- Lid of a wiring well on top of a servo actuator, and base for its power receptacle.
- Positions: along from the lid's front edge, across from the centre line.
- The deck below is flat, 54 mm wide and 42 mm long. The well with its O-ring groove covers 2 to 36.5 mm along and -25.5 to 17.5 mm across, with one corner swept round the screw at (33.5, -22).
- Deck threads, M4: (4.5, 22), (33.5, -22) and (23, 21).
- Receptacle: centre (14, -14), flange 25 mm square with an O-ring; four M2.5 x 8 screws on a 19.8 mm square, through a 2.5 mm flange. Six leads pass through a 16 mm hole.
- Someone may pull on the plugged cable; otherwise only robot shaking.
- Water jets and spatter, IP65. Quantity 400 a year.

The lid has two seals to serve, one on each face, so both must be flat and no screw hole may join them. It is milled from 6061 plate in two set-ups.

At 38 x 54 mm it covers the whole O-ring groove. It is 10 mm thick because the receptacle's M2.5 holes are drilled 7.2 mm deep and must stay blind: one of them lies over the well and two over its O-ring groove.

The three M4 screws stand outside the O-ring. Their heads rest on 5 mm ledges, two in open corner notches and one in an 8 mm counterbore, and stay below the top face. The lower edge of the 16 mm lead hole is rounded to 1 mm, since the leads bend across it and shake there.

The model, in build123d:

```python
"""Plinth. Lies as in the product, on z = 0, with its front at x = 0."""

import math
from build123d import *

PITCH = {2.5: 0.45, 3: 0.5, 4: 0.7, 6: 1, 8: 1.25}
CLEARANCE = {2.5: 2.9, 3: 3.4, 4: 4.5, 6: 6.6, 8: 9}
TAPPED = {2.5: (6.3, 7.2), 3: (6, 7), 4: (8.5, 10)}  # blind holes: thread and core depth
DECK_HALF = 27
PLINTH_L, PLINTH_T, PLINTH_LEDGE, PLINTH_NOTCH, PLINTH_R, PLINTH_CHAMFER = 38, 10, 5, 9.5, 2, 0.5
PLINTH_SCREWS = [(4.5, 22), (33.5, -22), (23, 21)]  # along, across; the last is sunk
POWER_PLUG = (14, -14)
PLUG_HOLE_D, PLUG_SCREW = 16, 9.9  # M23 receptacle: flange 25, screws on a 19.8 square
PLUG_HOLE_ROUND = 1  # the edge that the power leads pass
PLUG_SCREWS = [(x, y) for x in (-PLUG_SCREW, PLUG_SCREW) for y in (-PLUG_SCREW, PLUG_SCREW)]
NOTCH_R = 4
UP, DOWN = (Align.CENTER, Align.CENTER, Align.MIN), (Align.CENTER, Align.CENTER, Align.MAX)


def outline(points):
    """A face through (x, y) or (x, y, corner radius)."""
    points = [p for p, q in zip(points, [points[-1], *points]) if p[:2] != q[:2]]
    with BuildSketch() as sketch:
        area = sum(p[0] * q[1] - p[1] * q[0] for p, q in zip(points, [*points[1:], points[0]]))
        Polygon(*[p[:2] for p in (points if area > 0 else points[::-1])], align=None)
        for x, y, radius in [p for p in points if len(p) == 3]:
            fillet(sketch.vertices().sort_by_distance((x, y, 0))[0], radius)
    return sketch.sketch


def section(points):
    """A closed half section, to be revolved about z."""
    return Plane.XZ * outline(points)


def drilled(d, depth, point=140):
    """A drilled hole, from z = 0 down to depth, with the drill's point below."""
    tip = d / 2 / math.tan(math.radians(point / 2))
    return Solid.revolve(section([(0, 0), (d / 2, 0), (d / 2, -depth), (0, -depth - tip)]).face(), 360, Axis.Z)


def tapped(d, thread, depth, pitch=None, point=140):
    """A blind tapped hole from z = 0 down: the thread at its major diameter, the core drilled to depth."""
    return drilled(d - (pitch or PITCH[d]), depth, point) + Solid.make_cylinder(d / 2, thread, Plane.XY.offset(-thread))


def end_edges(part, *ends):
    """The edges round a prism's lower (0) and upper (-1) faces."""
    return [edge for end in ends for edge in part.edges().group_by(Axis.Z)[end]]


def plinth_profile():
    return outline([(0, -DECK_HALF, PLINTH_R), (PLINTH_L, -DECK_HALF, PLINTH_R), (PLINTH_L, DECK_HALF, PLINTH_R), (0, DECK_HALF, PLINTH_R)])


def plinth_notches():
    with BuildSketch() as sketch:
        with Locations((0, DECK_HALF), (PLINTH_L, -DECK_HALF)):
            RectangleRounded(2 * PLINTH_NOTCH, 2 * PLINTH_NOTCH + 1, NOTCH_R)
    return sketch.sketch


with BuildPart() as plinth:
    extrude(plinth_profile(), amount=PLINTH_T)
    chamfer(end_edges(plinth, -1), PLINTH_CHAMFER)
    extrude(Plane.XY.offset(PLINTH_LEDGE) * plinth_notches(), amount=PLINTH_T, mode=Mode.SUBTRACT)
    with Locations(*PLINTH_SCREWS):
        Cylinder(CLEARANCE[4] / 2, PLINTH_T, align=UP, mode=Mode.SUBTRACT)
    with Locations((*PLINTH_SCREWS[2], PLINTH_LEDGE)):
        Cylinder(8 / 2, PLINTH_T, align=UP, mode=Mode.SUBTRACT)
    with Locations((*POWER_PLUG, PLINTH_T)):
        Cylinder(PLUG_HOLE_D / 2, PLINTH_T, align=DOWN, mode=Mode.SUBTRACT)
        with Locations(*PLUG_SCREWS):
            add(tapped(2.5, *TAPPED[2.5]), mode=Mode.SUBTRACT)
    fillet(plinth.edges().filter_by(GeomType.CIRCLE).group_by(Axis.Z)[0].sort_by(SortBy.RADIUS)[-1], PLUG_HOLE_ROUND)

result = plinth.part
```
